Ten identical pieces, side by side on a flat steel deck, form a row of 40 slots at 16 mm pitch that steer tape feeders into a storage cart and keep them from tipping out before their nose pins are home. Each feeder has an inverted-T keel that runs 82 mm back from its nose: 6.7 mm wide, with a foot 11 mm wide and 1.7 mm thick, whose underside must run 2.5 mm above the deck while the feeder's body clears it by 6.8 mm. Measured outward from the wall where the nose stops, the deck ends at 107 mm and the feeder's 1.65 kg acts at 195 mm; operators slide feeders in and out by hand on an indoor electronics floor, static must drain through the piece to the deck, isopropanol is used for wiping, and 12,000 pieces a year are wanted. For each piece the deck, 4 mm thick, has four M3 threads, 14 and 76 mm from the wall and 32 mm apart along it.

At 12,000 a year a mould pays, and dissipative polypropylene drains static and stands isopropanol. Four slots span 64 mm, where a 0.2 % variation in shrinkage is 0.13 mm, less than the keel's 0.3 mm of play.

Ribs with overhanging heads form the T-slots: about 7 mm between the heads for the keel, 11.5 mm beneath them for its foot. The undercuts are cored through windows in the floor, so the mould needs no slides. The ribs' tips narrow to 2 mm, which opens a mouth of about 14 mm for the 11 mm foot, and a ramp along the front edge lifts the keel onto the floor.

The block ends with the keel, 82 mm from the wall; behind the 2.5 mm ramp, a docked feeder presses with 1.65 x 9.81 x 195 / 79.5 = 40 N. The floor rests on the deck and isn't bent. Four screws are countersunk flush, so the feet pass over them.

The part in CadQuery (millimetres):

```python
"""Guide block. Four T-slots: the ribs' heads steer a feeder's keel and hold it down until the pins are home.

The origin is the middle of the underside, on the deck; the wall where the nose stops is at y = 45.
"""

import cadquery as cq

CLEAR = {3: 3.4, 4: 4.5, 6: 6.6, 8: 9}  # ISO 273 clearance holes
SIDES = (-1, 1)
PITCH = 16
SINK_D = 6.72
BLOCK_SLOTS = 4
BLOCK_L = 74
BLOCK_T = 2.5
BLOCK_GAP = 0.3
DRAFT = 3
BLOCK_PITCH = BLOCK_SLOTS * PITCH
RIB_W, RIB_L, RIB_H, RIB_POINT, RIB_TIP = 9.5, 52, 4, 8, 2  # with the draft, 7 is left between the ribs' heads
RIB_STEM, UNDERCUT_H, UNDERCUT_L = 4, 2, 46  # under the heads; both ends of a rib stand on solid floor
RAMP_L, RAMP_H, BLOCK_R = 2.5, 2, 1.5  # lead-in along the front edge; corners
BLOCK_SCREW_Y = 31
BLOCK_SCREWS = [(i * PITCH, j * BLOCK_SCREW_Y) for i in SIDES for j in SIDES]


def rib_cores():
    """The undercuts on both sides of each rib, moulded through windows in the floor."""
    x = PITCH / 2 - (RIB_W + RIB_STEM) / 4  # from the middle of a slot
    centres = [((i - (BLOCK_SLOTS - 1) / 2) * PITCH + side * x, 0) for i in range(BLOCK_SLOTS) for side in SIDES]
    return (
        cq.Workplane("XY")
        .pushPoints(centres)
        .rect((RIB_W - RIB_STEM) / 2, UNDERCUT_L)
        .extrude(BLOCK_T + UNDERCUT_H, taper=DRAFT)
    )


half_rib = [(RIB_TIP / 2, -RIB_L / 2), (RIB_W / 2, RIB_POINT - RIB_L / 2), (RIB_W / 2, UNDERCUT_L / 2),
            (RIB_STEM / 2, UNDERCUT_L / 2), (RIB_STEM / 2, RIB_L / 2)]
rib = (
    cq.Workplane("XY")
    .polyline(half_rib + [(-x, y) for x, y in reversed(half_rib)])
    .close()
    .extrude(BLOCK_T + RIB_H, taper=DRAFT)
)

block = (
    cq.Workplane("YZ")
    .polyline([(-BLOCK_L / 2, 0), (BLOCK_L / 2, 0), (BLOCK_L / 2, BLOCK_T), (RAMP_L - BLOCK_L / 2, BLOCK_T),
               (-BLOCK_L / 2, BLOCK_T - RAMP_H)])
    .close()
    .extrude(BLOCK_PITCH, both=True)
)
for i in range(BLOCK_SLOTS + 1):
    block = block.union(rib.translate(((i - BLOCK_SLOTS / 2) * PITCH, 0, 0)))
block = block.cut(rib_cores())

# neighbouring blocks meet in the middle of a rib
outline = cq.Sketch().rect(BLOCK_PITCH - BLOCK_GAP, BLOCK_L).vertices().fillet(BLOCK_R).reset()
block = block.intersect(cq.Workplane("XY").placeSketch(outline).extrude(BLOCK_T + RIB_H, taper=1))

result = (
    block.copyWorkplane(cq.Workplane("XY", origin=(0, 0, BLOCK_T)))
    .pushPoints(BLOCK_SCREWS)
    .cskHole(CLEAR[3], SINK_D, 90)
)
```
